- Tread of a free-rolling main wheel on a pool robot; gives grip so that the robot holds its course, and spares the pool liner.
- Datum: wheel axis and the rim's inner face. The rim is polypropylene, 26 mm wide, 77.4 mm across at its middle and 0.8 mm less at both edges.
- The axle runs 41.5 mm above the floor, which fixes the rolling diameter.
- Body opening round the wheel: 46.5 mm radius.
- Load: 60 N when the robot is set down full of water; a few newtons under water.
- Wet tiles or liner, chlorine, sun, 4 to 35 °C.
- Must never creep or come off.
- 120,000 a year.

A stretched-on ring could creep on a wet rim, so I mould the tyre over the finished wheel, in a TPE grade that bonds to polypropylene. The rim's crown also locks it sideways.

The axle height asks for 83 mm across, which leaves 2.8 mm of rubber at the middle and 5 mm of air to the body. The tread falls by 0.5 mm in radius toward each edge, and the edges are rounded at 2.2 mm so that they don't dig into a liner.

For grip on wet tile there are 30 grooves on each side, about 8.7 mm apart. They are some 0.5 mm deep, and narrow from about 2 mm at the edge to 1.2 mm at their inner ends. That taper lets each half of the mould pull straight off. They stop 2 mm short of the middle, so a plain 4 mm band runs round the parting line and the wheel rolls evenly.

The model, in CadQuery:

```python
"""Tyre."""

import math
import cadquery as cq

WHEEL_D = 83
WHEEL_WIDTH = 26
TYRE_THICK = 2.8
TREAD_GROOVES = 30


def tan(degrees):
    return math.tan(math.radians(degrees))


def pad(length, width, z0, z1, draft):
    """A rectangular pocket: full size at z0, narrowing toward z1."""
    lean = abs(z1 - z0) * tan(draft)
    return (
        cq.Workplane("XY", origin=(0, 0, z0))
        .rect(length, width)
        .workplane(offset=z1 - z0)
        .rect(length - 2 * lean, width - 2 * lean)
        .loft(ruled=True)
    )


r, w, bed = WHEEL_D / 2, WHEEL_WIDTH, WHEEL_D / 2 - TYRE_THICK
section = (
    cq.Sketch()
    .polygon([
        (bed - 0.4, 0), (r - 0.5, 0), (r, w / 2), (r - 0.5, w),
        (bed - 0.4, w), (bed, w / 2), (bed - 0.4, 0),
    ])
    .vertices(">>X[-2]")
    .fillet(2.2)
)
tyre = cq.Workplane("XZ").placeSketch(section).revolve(360, (0, 0, 0), (0, 1, 0))

spots = cq.Workplane("XY").polarArray(r + 0.4, 6, 360, TREAD_GROOVES)
for groove in (pad(2.8, 2, w + 1, w / 2 + 2, draft=2), pad(2.8, 2, -1, w / 2 - 2, draft=2)):
    tyre = tyre.cut(spots.eachpoint(groove.val()))

result = tyre
```
